This piece joins a robot's upper-arm tube to the shoulder joint. Zero is the seam with the joint; z runs toward the tube.

At the seam, the joint has twenty V-shaped hollows, 2 mm deep, with flanks at 30° to the seam, between radii 52 and 60. One, on the x axis, is 2 mm wider. A split clamp with 30° flanks pulls both sides together; its groove is 60.5 mm in radius at the bottom and 56.5 at its mouth. A rubber band 149.6 mm across covers the clamp and seals on a face at z 7.

The aluminium tube is 110 mm outside and starts at z 32. It is bored 104.8 mm for 27 mm, and 105.3 in its first 5 mm. On the x axis it has an inner slot, 9.8 mm long, for a 2 mm dowel.

Bending reaches 425 N m in any direction. Wires pass inside, and the part must earth the tube. 5,000 a year.

I turn it from thick 6061-T6 tube and mill the teeth, since all but the teeth and one keyway is round.

The twenty teeth are 1.7 mm high in hollows of 2 mm, so only their flanks touch and the clamp takes up all play. Behind them, the lip slopes at 30° for the clamp. A shoulder 149.6 mm across gives the band its face, and from there the outside flares down to the tube's 110 mm by z 28.

A 25 mm spigot goes into the tube with a 0.1 mm glue line. At its root a land 4 mm long is 0.08 mm oversize in the tube's mouth. It centres the glue line and, left bare of anodising like the teeth, carries the earth. A keyway 1.2 mm deep holds the dowel.

As a plain ring the spigot is the weakest section, 104.6 mm outside and 98 inside: 425,000 / 25,800 = 16 MPa. The neck behind the lip bears more, for the clamp holds the lip outside the neck's middle. A bore as wide as the teeth's inner edge would leave this neck only 4 mm thick, at up to 85 MPa. So the spigot's 98 mm bore runs on to a chamfer behind the teeth: the neck is 7 mm thick, and the lip is held some 5.75 mm outside its middle. Bending pulls there with 425,000 / (π × 52.5²) = 49 N per mm of rim, which gives up to 49 / 7 + 6 × 49 × 5.75 / 7² = 42 MPa, against a yield of 275.

Sharp inner corners in the clamp groove, as a 0.2 mm tool tip leaves them, can triple this stress to 126 MPa and start a fatigue crack, for 6061-T6 endures about 97. Both corners have a 1 mm radius, which the clamp leaves room for, and which holds the peak to about 1.75 × 42 = 74 MPa. In a 4 mm neck the same radius would still leave about 1.45 × 85 = 123.

The model, in build123d:

```python
"""Shoulder tube end."""

import math
from types import SimpleNamespace
from build123d import *

def module(**sizes):
    """The sizes of one joint module. Its z runs from the output to the cap, its x to the side port."""
    s = SimpleNamespace(**sizes)
    s.neck_r = s.lip_r - s.lip_high
    s.port_bore_r = s.neck_r - s.wall
    s.throat_r = s.neck_r - s.neck_wall
    s.clamp_r = s.r - BAND_SUNK - BAND_THICK
    s.sleeve_r = s.stator_r + s.wall
    s.rib_r = s.stator_r + 5
    s.plate_r = s.r - s.wall - 0.8
    s.gasket_r = s.r - GASKET_INSET
    s.star_seat_r = s.circlip[0] / 2
    s.gear_bore_r = s.gear_r + 0.04
    s.rated = round(s.torque * RATIO * EFFICIENCY)
    s.cam_seat_r = s.bearing[0] / 2 + 0.5
    # levels along z, from the output upward
    s.mouth = -s.out + s.band / 2 + SLIDE_THICK
    s.gear_face = -s.out + s.flange
    s.ring_face = s.mouth + SLIDE_LIP + 0.3
    s.gear_heads = s.ring_face + s.screw + 0.3
    s.flange_heads = -s.out + s.screw + 0.5
    s.front_bearing = s.gear_face + PILOT
    s.nose = s.front_bearing - SNAP_THICK - SNAP_EDGE
    s.cam = s.gear_face + GEAR_PLATE + 1
    s.race = s.cam + 2
    s.key = s.cam + (s.face - 1) / 2
    s.gear_seat = s.gear_face + s.gear_long
    s.ring_back = s.gear_seat - SPLINE_FLANGE
    s.floor = s.gear_seat + s.partition
    s.ledge = s.floor + SCREW_LEDGE
    s.stack_low = s.floor + 1.5 + s.winding
    s.stack_high = s.stack_low + s.stack
    s.shelf = s.stack_high + s.winding + 3
    s.deck = s.shelf + PLATE_THICK
    s.rear_bearing = s.deck - PLATE_SHOULDER - WAVE_ROOM - s.bearing[2]
    s.clutch = s.deck + CLUTCH_CLEAR
    s.star = s.clutch + CLUTCH_PLATE + LINING
    s.clutch_top = s.star + STAR_THICK + LINING + CLUTCH_PLATE
    s.disc_top = s.clutch_top + s.disc[3] - DISC_SQUEEZE * (s.disc[3] - s.disc[2])
    s.clip = s.disc_top + CLUTCH_SHIM
    s.board = s.deck + SPACER
    s.shaft_end = s.board - READ_HEAD - READER_GAP - CODE_RING_WEB
    s.solenoid_r = s.brake_r + ROD_OFFSET
    return s


TEETH, FLANK, KEY_TOOTH, TOOTH_CLEAR, SEAM_GAP = 20, 30, 2, 0.3, 0.2  # one tooth is KEY_TOOTH wider
SLOPE = math.tan(math.radians(FLANK))
BAND_THICK = 1.2
BAND_SUNK = 0.2
SLIDE_THICK = 0.8
SLIDE_LIP = 2
SCREW_LEDGE = 5  # thickens the partition under the gear's screws, so that they hold by 2.5 diameters or more
RATIO = 101
EFFICIENCY = 0.7
GEAR_PLATE = 9
SPLINE_FLANGE = 3
PILOT = 2
KEY, KEY_LONG, KEY_SUNK = 2, 8, 1.2  # DIN 6885 A
PLATE_THICK = 6
PLATE_SHOULDER = 1.5
WAVE_ROOM = 0.8
SNAP_THICK = 1.2
SNAP_EDGE = 1.2
CODE_RING_WEB = 1
READ_HEAD = 2
READER_GAP = 0.7
STAR_THICK = 2
CLUTCH_CLEAR = 0.5
CLUTCH_PLATE = 1.2
LINING_SHEET = 0.5
LINING_BOND = 0.06
LINING = LINING_SHEET + LINING_BOND  # with its glue line and the plate's zinc
DISC_SQUEEZE, CLUTCH_SHIM = 0.7, 0.3  # each stack is gauged and gets 0 to 0.6 of shim, which sets the disc within 0.05 on the flat top of its curve
ROD_OFFSET = 1.5
SPACER = 14
GASKET_INSET = 2.5
LARGE = module(
    name="Large", r=75, out=90, port=86, band=14,
    seam=(21, 53, 80), crown=85, tilt=7, dome=900, cap_edge=11, cap_lip=5, recess=10,  # seam: at the back, the sides and the port
    post_r=66, posts={30: 60, 90: 50, 150: 40, 210: 40, 270: 50, 330: 60},  # cap screws: angle and length of each post
    wall=4, lip_r=60, lip_high=4, lip_tip=2.6, tooth=2, clamp_screw=(6, 20), clamp_screw_r=67, clamp_seat=7,
    end_wall=14, neck_wall=12, root=1,  # the wall behind a cast port's shoulder, its neck, and the radius in its clamp groove
    gear=32, gear_peak=433, gear_r=71, gear_long=44, bolt_r=65, race_r=56, roller=6, pitch_r=40.5, face=14,
    screw=5, gear_screw=50, flange=9, flange_bolt_r=44, flange_screw=10, partition=8,
    stator_r=57.5, gap_r=43, rotor_r=36, stack=25, stator_tooth=7.2, yoke=3.6, winding=7.5, torque=4.3, rpm=2100, amps=18,
    bearing=(30, 42, 7), seal=(35, 47, 7), shaft_bore=22, guard=20, plate_screw=4, ribs=(60, 180, 300),
    circlip=(28, 1.5, 26.6), flats=26, clutch_r=23, shim=40, arms=6, disc=(44, 28.3, 0.7, 1.7),  # 290 N: the brake slips at 4.2 N m, 425 at the joint
    brake_r=30.5, code_r=29, board_r=60, spacer_r=50, ties=dict(shaft=90, port=330), peak=330, speed=120,
    grams=dict(outer=1330, output=1290, rollers=55, spline=210, cam=330, stack=460, windings=290, rotor=320, bearing=26))
UPPER_TUBE_R = 55
UPPER_TUBE_WALL = 3
SPIGOT, SPIGOT_WALL, GLUE_LINE, TUBE_SKIM = 25, 2.9, 0.1, 0.4  # the tubes' ends are bored
TUBE_KEY_Z = 6.5
LAND, LAND_HIGH, LAND_PRESS = 4, 0.25, 0.04  # at each spigot's root a bare land, pressed into the tube's bare mouth, centres the glue line and earths the tube
SHOULDER_END = SimpleNamespace(s=LARGE, r=UPPER_TUBE_R, wall=UPPER_TUBE_WALL, flare=23, long=32, key=0)


def polar(r, angle, z=0):
    return Vector(r * math.cos(math.radians(angle)), r * math.sin(math.radians(angle)), z)


FLIP = Rot(180, 0, 0)


def outline(points):
    """A closed sketch. A third number rounds that corner, or chamfers it if it is negative."""
    with BuildSketch() as sketch:
        with BuildLine():
            Polyline(*[p[:2] for p in points], close=True)
        make_face()
        for x, y, size in (p for p in points if len(p) == 3):
            corner = sketch.vertices().sort_by_distance((x, y, 0))[0]
            fillet(corner, size) if size > 0 else chamfer(corner, -size)
    return sketch.sketch


def section(points):
    """A half section (radius, z), ready to be revolved about z."""
    return Plane.XZ * outline(points)


def ring(inner, outer, low, high, edge=0):
    """The half section of a plain ring, with its corners chamfered by edge."""
    return [(*p, -edge) if edge and p[0] else p for p in ((inner, low), (outer, low), (outer, high), (inner, high))]


def mirrored(points):
    """An outline's half and its mirror image across the y axis."""
    return [*points, *[(-p[0], *p[1:]) for p in reversed(points)]]


def lip(s, seam=0, way=1):
    """The half section of a seam's flange, from its bore over the clamp's lip to the root of its neck."""
    steps = ((s.port_bore_r, SEAM_GAP), (s.lip_r, SEAM_GAP), (s.lip_r, s.lip_tip), (s.neck_r, s.lip_tip + s.lip_high * SLOPE), (s.neck_r, s.band / 2))
    return [(r, seam + way * z) for r, z in steps]


def tooth_half_width(s, z, k):
    return (s.tooth - z) / SLOPE + (KEY_TOOTH / 2 if k == 0 else 0)


def seam_teeth(s, hollows=False):
    """The teeth of a seam, pointing up from z = 0, or the hollows that they seat in. They touch on their flanks only."""
    top = s.tooth if hollows else s.tooth - TOOTH_CLEAR
    with BuildPart() as teeth:
        for k in range(TEETH):
            flanks = mirrored([(tooth_half_width(s, z, k), z) for z in (-SEAM_GAP, top)])
            extrude(Rot(0, 0, k * 360 / TEETH) * (Plane.YZ.offset(s.port_bore_r - 1) * outline(list(dict.fromkeys(flanks)))), s.lip_r - s.port_bore_r + 2, dir=polar(1, k * 360 / TEETH))
        if not hollows:
            revolve(section(ring(s.port_bore_r, s.lip_r, -1, s.tooth)), Axis.Z, mode=Mode.INTERSECT)
    return teeth.part


def spigot_r(e):
    return e.r - e.wall + TUBE_SKIM - GLUE_LINE


def tube_key_place(e):
    """The floor of a spigot's keyway."""
    return Plane(polar(spigot_r(e) - KEY_SUNK, e.key, e.long + TUBE_KEY_Z), (0, 0, 1), polar(1, e.key))


def tube_end_bore(e):
    return round(spigot_r(e) - SPIGOT_WALL)


def tube_end_section(e):
    s, spigot, land = e.s, spigot_r(e), spigot_r(e) + GLUE_LINE + LAND_HIGH + LAND_PRESS
    rim, bore, end = s.r - BAND_SUNK, tube_end_bore(e), e.long + SPIGOT
    inside = [] if bore == s.port_bore_r else [(bore, s.lip_tip)]  # the bore runs on to the teeth, and leaves the neck thick
    neck = [(*corner, s.root) for corner in lip(s)[-2:]]  # rounded against fatigue
    return [*lip(s)[:-2], *neck, (rim, s.band / 2), (rim, s.band / 2 + 1.5, 1), (e.r, e.flare, 10), (e.r, e.long),
            (land, e.long), (land, e.long + LAND), (spigot, e.long + LAND + 1), (spigot, end, -0.8), (bore, end, -0.4), *inside]


e = SHOULDER_END

with BuildPart() as part:
    revolve(section(tube_end_section(e)), Axis.Z)
    add(FLIP * seam_teeth(e.s))
    with BuildSketch(tube_key_place(e)):
        SlotOverall(KEY_LONG, KEY)
    extrude(amount=KEY, mode=Mode.SUBTRACT)

result = part.part
```
